- Closes the left side of a tracked robot and lets cooling air through while shedding spray.
- Datum: x along the robot from its middle toward the tail, z from the ground.
- It lies on a flat steel frame with M6 threads: eight at z 958 from x −630, eight at z 651 from x −742, both at 216 mm pitch, and six near the ends. The farthest are 2,314 mm apart.
- Air openings in the frame: x −1,145 to −620 and 765 to 1,190.
- Doorway: 630 × 224 mm about (358, 802), with four M5 hinge screws beside it.
- Lamps with M12 studs at (−736, 807) and (833, 807); a 26 mm lifting hole at (1,258, 563).
- The track runs below, up to z 560.
- Above lie a round hood in front (radius 1,250 mm about (−432, −244)), a flat deck at z 985 from x −660 to 930, and a round tail (radius 325 mm). Their side flanges lap over the panel's upper edge: the deck's reaches down to z 937 and shares the screws at z 958; the other two are 45 mm wide. In front, the nose plate's edge ends at x −1,160.
- Heat, soot and hose water.
- 30 a year.

One sheet covers the whole side, about 2,460 × 540 mm, so no seam lets spray in. A turret punch press cuts the outline and holes and forms the louvres with stock tools in the same set-up. Thirty panels would never pay for a die.

The 27 louvres lie over the frame's two air openings. They open downward, with a 7 mm gap under each hood, so air passes and falling water runs off. DC01 stretches into them without tearing, and 2 mm sheet is stiff enough on a frame that backs it.

With screws up to 2.3 m apart, errors add up, so the M6 holes are 7 mm and the M5 holes 5.8 mm. The lower edge arches up to z 628 and clears the track by 68 mm. The panel is painted after forming.

CAD program (CadQuery, mm):

```python
"""Left side panel, drawn flat as seen from outside: x is the brief's x, y is the brief's z, and z points outward from the frame's face at 0."""

from math import acos, asin, cos, degrees, radians, sin
import cadquery as cq

SIDES = (-1, 1)
CLEAR_COARSE = {5: 5.8, 6: 7}  # ISO 273 coarse series, for the side panels, whose screws stand up to 2,300 apart
FRAME_INSET = 7
DECK_Z = 985
DECK_FRONT = -660
DECK_REAR = 930
PANEL_T = 2
HOOD_R = 1250
HOOD_FROM = -10.5
HOOD = (DECK_FRONT - HOOD_R * sin(radians(HOOD_FROM)), DECK_Z - HOOD_R * cos(radians(HOOD_FROM)), HOOD_R)
TAIL_R = 325
TAIL = (DECK_REAR, DECK_Z - TAIL_R, TAIL_R)
ARCH = [(-1097, 501), (-915, 628, 300), (925, 628, 120), (1045, 532, 300), (1101, 441), (1299, 486), (1296, 626)]
LIFT_HOLE, LIFT_HOLE_D = (1258, 563), 26
SCREW_PITCH = 216
PANEL_SCREWS = [(-1094, 531), (-959, 623), *[(-742 + k * SCREW_PITCH, 651) for k in range(8)], (976, 622), (1112, 466), (1218, 493), (1218, 638)]
DECK_SCREWS = [(-630 + k * SCREW_PITCH, 958) for k in range(8)]
NOSE_X = -1200
NOSE_RETURN = 40
NOSE_LOW = 548
LOUVRE_W, LOUVRE_H, LOUVRE_PITCH, LOUVRE_TOP = 28, 9, 35, 897
LOUVRE_ROWS = [  # from x to x, row by row from the top
    [(-761, -680), (783, 888)],
    [(-874, -830), (-800, -680), (783, 888), (937, 1063)],
    [(-950, -830), (937, 1108)],
    [(-1020, -976), (-950, -830), (937, 1132)],
    [(-1078, -985), (-950, -830), (937, 1151)],
    [(-950, -830), (-800, -680), (783, 888), (937, 1160)],
    [(-1140, -985), (-724, -680), (844, 888), (965, 1168)],
    [(-1140, -985), (1030, 1172)],
    [(-1070, -1000), (1062, 1174)],
    [(1092, 1176)],
]
LOUVRES = [(x0, x1, LOUVRE_TOP - k * LOUVRE_PITCH) for k, row in enumerate(LOUVRE_ROWS) for x0, x1 in row]
BLUE_LAMP, RED_LAMP, LAMP_STUD = (-736, 807), (833, 807), 12
DOOR = (358, 802)
DOORWAY = (630, 224)
HINGE_X = -350
HINGE_Y = 76
HINGE_FOOT_SCREWS = [(-18, -17), (-18, 17)]


def crest(cover, angle, lift=0):
    """The point (x, z) over the hood or the tail at that angle from upright."""
    r = cover[2] + lift
    return cover[0] + r * sin(radians(angle)), cover[1] + r * cos(radians(angle))


def angle_at(cover, x, lift=0):
    return degrees(asin((x - cover[0]) / (cover[2] + lift)))


def body_side(front):
    """The body's side, a little inside hood, deck and tail."""
    lift = -FRAME_INSET
    start, end = -degrees(acos((DECK_Z + lift - HOOD[1]) / (HOOD_R + lift))), angle_at(HOOD, front, lift)
    body = (
        cq.Workplane("XY")
        .polyline([(front, NOSE_LOW), *[p[:2] for p in ARCH], crest(TAIL, 90, lift)])
        .threePointArc(crest(TAIL, 45, lift), crest(TAIL, 0, lift))
        .lineTo(*crest(HOOD, start, lift))
        .threePointArc(crest(HOOD, (start + end) / 2, lift), crest(HOOD, end, lift))
        .close()
        .extrude(PANEL_T)
    )
    for x, y, *radius in ARCH:
        if radius:
            body = body.edges("|Z").edges(cq.selectors.NearestToPointSelector((x, y, PANEL_T / 2))).fillet(radius[0])
    return body


HINGE_SCREWS = [(DOOR[0] + HINGE_X + x, DOOR[1] + s * HINGE_Y + y) for s in SIDES for x, y in HINGE_FOOT_SCREWS]


def louvre(length):
    """The hood of a louvre that opens downward and stands out along z."""
    x, y, h = length / 2, LOUVRE_W / 2, LOUVRE_H
    slope = cq.Workplane("YZ").polyline([(-y, 0), (y, 0), (-y, h)]).close().extrude(x, both=True)
    front = cq.Workplane("XZ").polyline([(-x, 0), (x, 0), (x - h, h), (h - x, h)]).close().extrude(y, both=True)
    return front.intersect(slope)


panel = body_side(NOSE_X + NOSE_RETURN + 2)
panel = panel.pushPoints(PANEL_SCREWS + DECK_SCREWS).circle(CLEAR_COARSE[6] / 2).cutThruAll()
panel = panel.pushPoints([RED_LAMP, BLUE_LAMP]).circle((LAMP_STUD + 0.5) / 2).cutThruAll()
panel = panel.pushPoints([LIFT_HOLE]).circle(LIFT_HOLE_D / 2).cutThruAll()
panel = panel.pushPoints([DOOR]).rect(*DOORWAY).cutThruAll()
panel = panel.pushPoints(HINGE_SCREWS).circle(CLEAR_COARSE[5] / 2).cutThruAll()

for x0, x1, z in LOUVRES:
    hood = louvre(x1 - x0).translate(((x0 + x1) / 2, z, 0))
    panel = panel.union(hood.translate((0, 0, PANEL_T))).cut(hood)

result = panel
```
